At the end of a toy lifter's beam hangs a tray, and this crossbar is what it hangs from. The bar passes through a 5.4 mm hole in the beam, which is 9.5 mm thick, and has to turn there so that the tray stays level as the beam rises.

Two cotton strings, 1.2 mm thick, carry the tray. Each must be held 43 mm from the beam's centre, one on either side, and may not slide along the bar. Tray and payload together weigh 68 g. Soft rings with a 4 mm bore, pushed on from the ends, keep the bar centred in the beam. A child threads the strings by hand. We make 20,000 kits a year, one bar in each.

A 5 mm maple dowel turns in the beam's hole with 0.4 mm of play and stretches the 4 mm rings enough for them to grip. It is sawn to 94 mm, which leaves 4 mm beyond each string.

Each string runs through its own 1.6 mm cross hole. That fixes its place without a groove or knot on the bar, and 0.4 mm over the string's thickness lets a child thread it. The two holes are parallel, so both strings leave the bar the same way.

Half of 68 g is 0.33 N on each side, 38 mm from the beam's face. That gives 12.7 N mm, and on a 5 mm round bar 1 MPa, so a thicker dowel would gain nothing. After drilling, the bars are tumbled, which takes the sawn ends back by about 0.3 mm and lets the rings start easily.

CAD program (CadQuery, mm):

```python
"""Hanger, drawn upright: the bar runs along z, and the origin is its middle, at the beam's centre."""

import cadquery as cq

DOWEL = 5
DOWEL_CHAMFER = 0.3  # as the tumbler leaves a sawn end
HANGER_L, STRING_Y, HANGER_HOLE = 94, 43, 1.6
SIDES = (-1, 1)  # toward the bar's two ends


def dowel(length):
    return (
        cq.Workplane("XY")
        .circle(DOWEL / 2)
        .extrude(length / 2, both=True)
        .faces("<Z or >Z")
        .edges()
        .chamfer(DOWEL_CHAMFER)
    )


string_holes = (
    cq.Workplane("YZ")
    .pushPoints([(0, s * STRING_Y) for s in SIDES])
    .circle(HANGER_HOLE / 2)
    .extrude(DOWEL, both=True)
)

result = dowel(HANGER_L).cut(string_holes)
```
